- What it does: touches a spring contact of a charging dock, so that a mobile robot senses that it has docked. It carries signal current only.
- Datum: the centre of the dock's contact, on the front face of a 12 mm insulating plate.
- The contact surface must stand 1 mm proud of that face.
- The robot may stop 10 mm to either side of the datum.
- A lead with an M5 ring terminal arrives behind the plate.
- Power contacts lie above and below, and another sensing contact beside it. They leave it 64 x 24 mm, centred on the datum.
- The dock's contact wipes over the surface at every docking, so nothing may stick out of it.
- Dry indoor air; 100 pieces a year.

A sensing contact needs a clean, flat surface more than a large section. I cut the pad from 4 mm copper plate, which needs no plating to conduct and is thick enough to sink screw heads fully. It sits 3 mm deep in the insulating plate and stands 1 mm proud.

At 50 x 16 mm it reaches 25 mm to each side of the contact, well past the 10 mm stopping error, and keeps clear of the power contacts. The two fixings lie 15 mm either side of the middle. One is countersunk for an M4 screw that holds the pad. The other takes an M5 brass stud, with a 10.4 mm head, which carries the signal to the lead behind.

Between the two heads 20 mm of plain copper remains. At the ends of the stopping error the dock's contact runs onto a head, which lies flush. The corners have a 3 mm radius, to suit a milled pocket. The cut edges are deburred, because the contact wipes across them.

CAD program (CadQuery, mm):

```python
"""Short pad, from the middle of its contact surface, which lies 1 mm in front of the datum."""

import cadquery as cq

CLEAR = {3: 3.4, 4: 4.5, 5: 5.5, 6: 6.6, 8: 9, 10: 11}
SINK = 2.24  # head of an ISO 10642 screw, in diameters
SHORT_PAD = (50, 16)
SHORT_PAD_SCREW = 15
PAD_T = 4
PAD_R = 3
STUD_HEAD = 10.4
size = SHORT_PAD
screws = (-SHORT_PAD_SCREW,)
stud = SHORT_PAD_SCREW

bar = (
    cq.Workplane("XY")
    .rect(*size)
    .extrude(-PAD_T)
    .edges("|Z")
    .fillet(PAD_R)
    .faces(">Z")
    .workplane(origin=(0, 0, 0))
    .pushPoints([(x, 0) for x in screws])
    .cskHole(CLEAR[4], SINK * 4, 90)
    .pushPoints([(stud, 0)])
    .cskHole(CLEAR[5], STUD_HEAD, 90)
)

result = bar
```
